Short struts stiffen the frame of a cargo drone. This part joins one end of a strut to a frame tube.

- Frame tube: 50 mm outside, 2 mm wall. It must not be drilled. Its axis is the datum.
- The part must turn and slide on the tube until the strut lines up, then hold.
- Strut: 25 mm round, with an 8 mm cross hole. Its square end reaches 11 mm past the hole's centre.
- The strut leaves at 36° to the tube's axis. The cross hole lies square to both.
- Load: up to 5 kN along the strut, push or pull.
- Outdoors, with vibration; 200 a year.

No hole is allowed in the tube, so friction must hold. Along the tube the strut pulls 5 kN × cos 36° = 4.0 kN. A slit ring drawn shut by two M5 screws at 7 kN each holds about 0.15 × 2π × 14 = 13 kN. Once loosened, the ring turns and slides freely.

The tipping load sets the ring's length. The strut acts 48 mm off the tube's axis, which makes 5 kN × cos 36° × 48 mm = 194 N m. Leaving friction aside, the edges of a 20 mm ring with one screw would start to lift at π/6 × 7 kN × 20 mm = 73 N m, or 1.9 kN in the strut; beyond that it would rock, and vibration could work it loose. So the ring is 40 mm long, with its two screws side by side.

The lever of the arm's latch ends above the tube, 14 mm from the eye on the side away from the strut. The ring therefore reaches only 10 mm that way, and 30 mm toward the strut. With its middle 10 mm from the eye, the tipping load grows to 5 kN × (cos 36° × 48 mm + sin 36° × 10 mm) = 224 N m, but the edges stay down up to π/6 × 14 kN × 40 mm = 293 N m.

I mill it from 7075 plate, 40 mm thick, because ring, clevis and clamping lug share one outline. The ring's wall is 4 mm, and the slit 2 mm.

The strut sits between two 5.3 mm ears, 25.4 mm apart. The eye is 48 mm from the tube's axis. At 36° the strut's rear corner comes back about 17 mm, and the ring ends 19 mm from the eye, so it clears by about 2 mm.

Each ear carries 2.5 kN, or 59 MPa on its 8 × 5.3 mm of bearing. The eye is reamed for a shoulder screw with a 35 mm shoulder. Ears of 5 mm would measure 35.4 mm across, so its nut would draw them in by 0.4 mm, which only just closes them on the strut. Such shoulders run up to 0.25 mm over length, so the joint could still rattle. At 5.3 mm the ears measure 36.0 mm across, and they grip the strut before the nut meets the shoulder.

CAD program (CadQuery, mm):

```python
"""Arm collar."""

import cadquery as cq

CLEAR = {3: 3.4, 4: 4.5, 5: 5.5, 6: 6.6, 8: 9.0}
TUBE_D = 50
COLLAR_T, COLLAR_WALL, COLLAR_GAP, COLLAR_EAR, COLLAR_REACH, COLLAR_TIP = 40, 4, 25.4, 5.3, 23, 9
COLLAR_MIDDLE, PINCH_AT = -10, (-20, 0)  # along the tube from the eye; the strut leaves toward -Z, and a latch lever ends on the other side
PINCH_REACH, PINCH_TIP, PINCH_W, PINCH_SLIT, CLEVIS_R = 10, 6, 16, 2, 4.2
STRUT_PIN_D = 8

d = TUBE_D
ring, eye, pinch = d / 2 + COLLAR_WALL, d / 2 + COLLAR_REACH, d / 2 + PINCH_REACH
middle = cq.Workplane("XY", origin=(0, 0, COLLAR_MIDDLE))

ears = middle.box(
    eye + COLLAR_TIP, COLLAR_GAP + 2 * COLLAR_EAR, COLLAR_T, centered=(False, True, True)
)
pinch_lug = middle.box(pinch + PINCH_TIP, PINCH_W, COLLAR_T).translate((-(pinch + PINCH_TIP) / 2, 0, 0))
clevis_gap = (
    middle.box(2 * eye, COLLAR_GAP, 2 * COLLAR_T, centered=(False, True, True))
    .edges("|Z")
    .fillet(CLEVIS_R)
    .translate((ring, 0, 0))
)

part = (
    middle.circle(ring)
    .extrude(COLLAR_T / 2, both=True)
    .union(ears)
    .union(pinch_lug)
)
part = part.edges("|Z").filter(lambda e: abs(e.Center().x) < ring).fillet(CLEVIS_R)
part = part.edges("|Z").filter(lambda e: e.Center().x > eye or e.Center().x < -pinch).fillet(2)
part = part.cut(clevis_gap)

bore = middle.circle(d / 2).extrude(COLLAR_T, both=True)
slit = cq.Workplane("XY").box(2 * pinch, PINCH_SLIT, 2 * COLLAR_T).translate((-pinch, 0, 0))
part = part.cut(bore).cut(slit)

strut_pin = cq.Workplane("XZ").center(eye, 0).circle(STRUT_PIN_D / 2).extrude(COLLAR_GAP, both=True)
pinch_places = [(-pinch, z) for z in PINCH_AT]
pinch_holes = cq.Workplane("XZ").pushPoints(pinch_places).circle(5 / 2).extrude(PINCH_W, both=True)
pinch_clearance = cq.Workplane("XZ").pushPoints(pinch_places).circle(CLEAR[5] / 2).extrude(-PINCH_W)

result = part.cut(strut_pin).cut(pinch_holes).cut(pinch_clearance)
```
